Two crushing rollers on 12 mm shafts, 53 mm apart, must turn at the same speed in opposite directions. I want one gear design that serves both shafts.

Take the roller's end face as zero. It has a cross of two slots, 5.2 mm wide, 29.2 mm long overall and 6 mm deep, through which roller and gear turn each other. A thrust washer bears on the gear 26 mm out. A 3 mm cross pin, 22 mm long, passes through the shaft at 23.65 mm, in line with one of the slots, and should only stop the gear from sliding off. On both shafts the pins stand at right angles to the line between the shafts at the same moment. The nearest fixed piece is 55 mm from the axis.

A jam sends 25 N m through the teeth. They run in juice without grease, get hosed and dry out again. Yearly quantity: 10,000.

Running wet without grease points to plastic, and the jam torque to a filled one: PA6-GF30, injection moulded, with the bore reamed to 12.05 mm. Fifteen teeth of module 3.5 give a pitch diameter of 52.5 mm. The 53 mm centres leave about 0.6 mm of backlash for swelling.

In a jam a tooth carries 952 N. Only 8 mm of the face bears straight. If that takes it all, the root sees about 117 MPa, against roughly 100 MPa for the wet material. The drafted 5 mm stand back by up to 0.09 mm on each gear and help only as the teeth bend; with all 13 mm sharing evenly it would be 72 MPa. So a jam may break a tooth, and that needs a test on wet gears before the mould is cut.

Four dogs, 5 mm wide and 5.5 mm long, enter the roller's slots. The pin lies in a notch 4.2 mm wide, so it never drives. The teeth stand a quarter pitch off the pin: one side presents a tooth and the other a gap, and two identical gears mesh.

The rim is cored under each tooth to avoid thick sections. The flanks are straight over 8 mm and have draft only beyond that.

The part in FreeCAD (millimetres):

```python
"""Gear. z = 0 is the open face of the teeth, 8.5 mm out from the roller's end face; z points away from the roller, and the pin lies along x."""

import FreeCAD as App
import Part
from FreeCAD import Vector
from math import acos, cos, degrees, radians, sin, tan

DRAFT = 0.5  # the least on moulded walls
MODULE, TEETH, PRESSURE_ANGLE, GEAR_W, GEAR_L, GEAR_BOSS = 3.5, 15, 20, 13, 17.5, 22
GEAR_NOTCH = (4.2, 4)  # across the boss: wide, deep. Its pin only keeps the gear on; the dogs drive
TOOTH_THINNING = 0.1
TOOTH_LAND = 8  # the flanks bear straight over this width at the web, and have draft only toward the open side
GEAR_POCKET, GEAR_WEB, HUB_D, HUB_L = 25, 3, 20, 8.5
RIM_HOLE, RIM_CIRCLE = 4.5, 34  # the deep rim is cored under each tooth and solid under each root
DOG_W, DOG_CENTRES, DOG_L = 5, 24, 5.5  # four dogs on the hub reach into the roller
SHAFT_D = 12
SHAFT_PLAY = 0.05  # bright bar h9 is used as drawn, so rollers, gears and crank are cut to it
BORE = SHAFT_D + SHAFT_PLAY


def polar(r, angle, z=0):
    return Vector(r * cos(radians(angle)), r * sin(radians(angle)), z)


def spline(points):
    curve = Part.BSplineCurve()
    curve.interpolate(points)
    return curve.toShape()


def gear_outline(z, less=0):
    """Involute teeth with full round roots, smaller all round by less. They stand a quarter pitch off the pin, so that two like gears mesh."""
    pitch_r = MODULE * TEETH / 2
    base_r, tip_r, root_r = pitch_r * cos(radians(PRESSURE_ANGLE)), pitch_r + MODULE - less, pitch_r - 1.25 * MODULE - less
    involute = lambda r: degrees(tan(acos(base_r / r)) - acos(base_r / r))
    half = lambda r: 90 / TEETH - degrees(TOOTH_THINNING / 2 / pitch_r + less / base_r) + involute(pitch_r) - involute(r)
    radii, step = (base_r, pitch_r, pitch_r + MODULE / 2, tip_r), 360 / TEETH
    edges = []
    for a in ((k + 0.25) * step for k in range(TEETH)):
        rising = [polar(r, a - half(r), z) for r in radii]
        falling = [polar(r, a + half(r), z) for r in radii[::-1]]
        following = polar(base_r, a + step - half(base_r), z)
        edges += [
            spline(rising),
            Part.Arc(rising[-1], polar(tip_r, a, z), falling[0]).toShape(),
            spline(falling),
            Part.Arc(falling[-1], polar(root_r, a + step / 2, z), following).toShape(),
        ]
    return Part.Wire(edges)


bored = True

floor, eased, slope = GEAR_W - GEAR_WEB, GEAR_W - TOOTH_LAND, tan(radians(DRAFT))
teeth = [gear_outline(0, 2 * slope * eased), gear_outline(eased), gear_outline(GEAR_W)]

boss_h = GEAR_L - GEAR_W
boss = Part.makeCone(
    GEAR_BOSS / 2,
    GEAR_BOSS / 2 - boss_h * tan(radians(2 * DRAFT)),
    boss_h,
    Vector(0, 0, GEAR_W),
)

notch_x, notch_z = -GEAR_BOSS / 2 - 1, GEAR_L - GEAR_NOTCH[1]
notch_top = GEAR_NOTCH[0] / 2
notch_bottom = notch_top - slope * GEAR_NOTCH[1]
notch = Part.Face(Part.makePolygon([
    Vector(notch_x, -notch_top, GEAR_L),
    Vector(notch_x, -notch_bottom, notch_z),
    Vector(notch_x, notch_bottom, notch_z),
    Vector(notch_x, notch_top, GEAR_L),
    Vector(notch_x, -notch_top, GEAR_L),
])).extrude(Vector(GEAR_BOSS + 2, 0, 0))

narrowing = floor * tan(radians(2 * DRAFT))
pockets = [Part.makeCone(GEAR_POCKET / 2, GEAR_POCKET / 2 - narrowing, floor)]
for k in range(TEETH):
    centre = polar(RIM_CIRCLE / 2, (k + 0.25) * 360 / TEETH)
    pockets.append(Part.makeCone(RIM_HOLE / 2, RIM_HOLE / 2 - narrowing, floor, centre))

hub = Part.makeCone(
    HUB_D / 2 - slope * (floor + HUB_L),
    HUB_D / 2,
    floor + HUB_L,
    Vector(0, 0, -HUB_L),
)

# Each dog is an arm from the axis with a round end
dog_z = -HUB_L - DOG_L
dog_top = DOG_W / 2 + slope * (floor + HUB_L)
dog_bottom = DOG_W / 2 - slope * DOG_L
arm = Part.Face(Part.makePolygon([
    Vector(-dog_top, 0, floor),
    Vector(-dog_bottom, 0, dog_z),
    Vector(dog_bottom, 0, dog_z),
    Vector(dog_top, 0, floor),
    Vector(-dog_top, 0, floor),
])).extrude(Vector(0, DOG_CENTRES / 2, 0))
end = Part.makeCone(
    dog_bottom,
    dog_top,
    floor - dog_z,
    Vector(0, DOG_CENTRES / 2, dog_z),
    Vector(0, 0, 1),
    180,
)
dog = arm.fuse(end).removeSplitter()
drive = [dog.rotated(Vector(0, 0, 0), Vector(0, 0, 1), angle) for angle in (0, 90, 180, 270)]

gear = Part.makeLoft(teeth, True, True).fuse(boss).cut(notch).cut(pockets).fuse([hub] + drive)
if bored:
    gear = gear.cut(Part.makeCylinder(BORE / 2, GEAR_L - dog_z, Vector(0, 0, dog_z)))

result = gear.removeSplitter()
Part.show(result)
```
